Two spring-loaded carbon brushes collect 300 A of welding current under a turning table, and this part gathers it and leads it to one stud. Take the midpoint between the brushes as datum, with x towards the spindle. The brushes stand at y ±22, and their springs, 26 mm inside and 30 mm outside, press on this part with 42 N each. A flat braid, 16 mm wide and 2.5 mm thick, comes down through each spring and ends in a lug for M8. The M10 stud, with an 18 mm shoulder, hangs at x −22, y 0. An insulating holder lies on top, from x −36 to 21, with M6 threads at (10, 0) and (−27, ±37). The space is free from x −110 to 25 and to 60 mm either side. 300 a year.

Current, not force, sizes this part, so it is a flat copper plate, 76 by 90 by 6 mm. The current crowds most round the stud's 18 mm shoulder, where the section is π × 18 × 6, about 340 mm²: 300 A makes 0.9 A/mm², or 1.8 if all of it comes in on the bolts' side, which heats it little.

Under each spring is an 18 mm hole. The braid passes through it, while the spring, 26 mm inside, still stands on copper all round, 4 mm clear of the hole's edge. The braids then loop back up to two M8 bolts at x −46. The plate reaches past the holder there, so that the bolt heads have room beside it.

With springs, brushes and stud all carried by one plate, three screws release the whole set downwards. Laser cutting makes outline and holes in one go, and tumbling takes off the burrs that would keep lugs from lying flat.

The model, in FreeCAD:

```python
"""Brush bar."""

import FreeCAD as App
import Part
from FreeCAD import Vector

CLEAR = {3: 3.4, 4: 4.5, 5: 5.5, 6: 6.6, 8: 9, 10: 11}  # ISO 273 clearance holes


def shifted(points, by):
    return [(x + by[0], y + by[1]) for x, y in points]


BRUSH_APART = 44
BRUSHES = [(0, -BRUSH_APART / 2), (0, BRUSH_APART / 2)]
BAR_SCREWS = [(10, 0), (-27, -37), (-27, 37)]
BAR_FROM, BAR_TO, BAR_L, BAR_T, BAR_R = -56, 20, 90, 6, 3
BRAID_BOLTS = shifted(BRUSHES, (-46, 0))
BRAID_WAY = 18
STUD_AT = (-22, 0)


def holes(points, diameter):
    return [Part.makeCylinder(diameter / 2, BAR_T + 2, Vector(x, y, -1)) for x, y in points]


def brush_bar_blank():
    blank = Part.makeBox(BAR_TO - BAR_FROM, BAR_L, BAR_T, Vector(BAR_FROM, -BAR_L / 2, 0))
    corners = [e for e in blank.Edges if abs(e.BoundBox.ZLength - BAR_T) < 0.01]
    return blank.makeFillet(BAR_R, corners)


piece = brush_bar_blank().cut(
    holes([STUD_AT], CLEAR[10])
    + holes(BRUSHES, BRAID_WAY)
    + holes(BRAID_BOLTS, CLEAR[8])
    + holes(BAR_SCREWS, CLEAR[6])
)

result = piece
Part.show(result)
```
